A sealed guitar speaker box stands on the floor with this panel as its left wall, and again as its right: 1,000 a year for 500 boxes. Sizes in mm; depth is measured from mid-depth, rear positive.

- Stands between top and bottom panels 390 apart and 285 deep, whose ends lie 15 outside this wall's inner face and whose corners are rounded to 10.
- Each of those has a groove 7 wide and 7 deep for this wall, from 0.1 inside its inner face to 6.9 outside, running from -115.9 to 130.9.
- Holds a front and a rear wall with inner faces at -112.5 and 127.5. Their edge tongues are 6.8 thick, 6 long and flush with those faces, and carry on into top and bottom.
- May have to carry a seated player, 1,000 N, alone.
- Airtight, with no visible fixings.

To end flush with the top and bottom panels, the wall is 15 mm birch plywood, 390 x 285 between shoulders. The load is slight: 1,000 N on a shoulder of about 265 x 8.2 is 0.5 MPa.

Two grooves, 7 x 7, take the front and rear walls. They run the full height, because those walls' tongues continue into the top and bottom; the neighbours cover the open ends.

Each end carries a tongue 6.8 thick and 6 long, flush with the inner face. It is 232 wide at its root and stops 4 short of the front and rear walls, so it can't foul their tongues. Its ends narrow to 220 in quarter circles of 6, the shape a 12 mm router cutter leaves.

Only the two upright outer edges are rounded, to 10, to meet the neighbours' corners. The panel is symmetric top to bottom, so turning it end for end makes the opposite wall.

The model, in CadQuery:

```python
"""Side panel. Left or right side, inner face up, its height along x."""

import cadquery as cq

HEIGHT = 420
DEPTH = 285
PLY = 15
EDGE_R = 10
SETBACK = 15  # baffle behind the front rim
INNER_H = HEIGHT - 2 * PLY
BAFFLE_Y, BACK_Y = -DEPTH / 2 + SETBACK + PLY, DEPTH / 2 - PLY  # their inner faces
GROOVE_W, GROOVE_DEPTH = 7, 7
TONGUE_PLAY, GLUE_ROOM = 0.2, 1
TONGUE_T, TONGUE_L = GROOVE_W - TONGUE_PLAY, GROOVE_DEPTH - GLUE_ROOM
SIDE_TONGUE_W, RUN_OUT_R = 220, 6  # between its run-outs; it stops short of baffle and back
SIDE_TONGUE_Y = (BAFFLE_Y + BACK_Y) / 2
WALL_GROOVES_Y = [BAFFLE_Y - TONGUE_T / 2, BACK_Y + TONGUE_T / 2]

side = (
    cq.Workplane("XY")
    .box(INNER_H, DEPTH, PLY, centered=(True, True, False))
    .edges("|X and <Z")
    .fillet(EDGE_R)
)

tongue = (
    cq.Workplane("XY", origin=(0, SIDE_TONGUE_Y, PLY))
    .rect(INNER_H + 2 * TONGUE_L, SIDE_TONGUE_W + 2 * RUN_OUT_R)
    .extrude(-TONGUE_T)
    .rarray(INNER_H + 2 * RUN_OUT_R, SIDE_TONGUE_W + 2 * RUN_OUT_R, 2, 2)
    .circle(RUN_OUT_R)
    .cutBlind(-TONGUE_T)
)

grooves = (
    cq.Workplane("XY", origin=(0, 0, PLY))
    .pushPoints([(0, y) for y in WALL_GROOVES_Y])
    .rect(INNER_H, GROOVE_W)
    .extrude(-GROOVE_DEPTH)
)

result = side.union(tongue).cut(grooves)
```
